A stack of plastic pump stages, 70.6 mm in diameter, is clamped between two iron end pieces. Your part surrounds the stack and ties the ends together with 3.5 kN. It may also see 6.8 bar from inside.

Measure from the lower end piece's shoulder, on which the part sits. The upper end piece's rim is nominally at 409.5 mm. It can end 0.5 mm lower, because the stack varies, and it must never touch your part. Both ends have spigots 24.8 mm long with an external round thread: pitch 3.5 mm, 72.6 mm over the crests, 70.7 mm at the root. Three M4 screws lock each joint, at 0, 162 and 198 degrees, 17 mm above the shoulder and 14 mm below the rim. Their places are marked after tightening.

Stay within 78 mm outside diameter. The part hangs in well water. 20,000 a year.

A long, thin, round tie in water is a job for stock tube: welded stainless 304, 75 × 1 mm, sawn to length. The clamping force gives 3,500 / (π × 74 × 1) = 15 MPa in the plain wall, and 6.8 bar gives 0.68 × 36.5 / 1 = 25 MPa round it.

The thread is 1 mm deep, as much as the wall is thick, so it cannot be cut. It is rolled in on a mandrel: the wall bends inward and no metal is taken off. It stays 1 mm thick measured across the tube, but stretches to about 0.74 mm square to the steepest flanks. The form is round, and it fades in and out over 2.5 mm so that the sheet is not creased. The 73 mm bore clears the spigots' crests by 0.2 mm a side.

The tube is 408.7 mm long. That leaves 0.8 mm under the upper rim, more than the stack's 0.5 mm scatter, so the end piece always bears on the stages.

Six 4.5 mm holes take the lock screws. They are drilled once the joints are tight, so neither thread needs a set starting point.

The part in build123d (millimetres):

```python
"""Pump tube. It is screwed home on the lower end piece's shoulder, and stops short of the upper one's rim, so that the upper one bears on the stages."""

from math import cos, radians, sin
from build123d import *

CLEARANCE = {3: 3.4, 4: 4.5, 6: 6.6}  # ISO 273 screw holes
CABLE_ANGLE = 180
TUBE_R, TUBE_T, PITCH, THREAD_DEPTH = 37.5, 1, 3.5, 1
TUBE_L, THREAD_FROM, THREAD_TO, THREAD_FADE, TUBE_GAP = 117 * PITCH, 2.5, 25, 2.5, 0.8
LOCK_ANGLES, LOCK_LOW, LOCK_HIGH = (0, CABLE_ANGLE - 18, CABLE_ANGLE + 18), 17, 14
UP = (Align.CENTER, Align.CENTER, Align.MIN)


def polar(r, angle, *z):
    return (r * cos(radians(angle)), r * sin(radians(angle)), *z)


def radial(r, angle, z):
    """A place on a round wall, its z pointing outward."""
    return Rot(Z=angle) * Pos(r, 0, z) * Rot(Y=90)


def ring(bore, outside, height):
    with BuildPart() as part:
        Cylinder(outside / 2, height, align=UP)
        Hole(bore / 2)
    return part.part


def lock_screws(*heights):
    return [radial(TUBE_R, a, z) for z in heights for a in LOCK_ANGLES]


def thread_circle(z, under):
    """Across the tube a round thread is a circle off centre; it fades in and out along the tube's end."""
    def ramp(start):
        return (1 - cos(radians(180 * min(max((z - start) / THREAD_FADE, 0), 1)))) / 2
    off = THREAD_DEPTH / 2 * (ramp(THREAD_FROM) - ramp(THREAD_TO))
    return Wire.make_circle(TUBE_R - off - under, Plane(polar(-off, 360 * z / PITCH, z), x_dir=(0, 1, 0)))


levels = [k * PITCH / 8 for k in range(66)]
outside, inside = (Solid.make_loft([thread_circle(z, under) for z in levels]) for under in (0, TUBE_T))
with BuildPart() as tube:
    with Locations(Pos(), Pos(Z=TUBE_L) * Rot(X=180)):
        add(outside)
        add(inside, mode=Mode.SUBTRACT)
    add(Pos(Z=levels[-1]) * Rot(Z=90) * ring(2 * (TUBE_R - TUBE_T), 2 * TUBE_R, TUBE_L - 2 * levels[-1]))
    split(bisect_by=Plane.XY.offset(TUBE_L - TUBE_GAP), keep=Keep.BOTTOM)
    with Locations(lock_screws(LOCK_LOW, TUBE_L - LOCK_HIGH)):
        Hole(CLEARANCE[4] / 2, 3)

result = tube.part
```
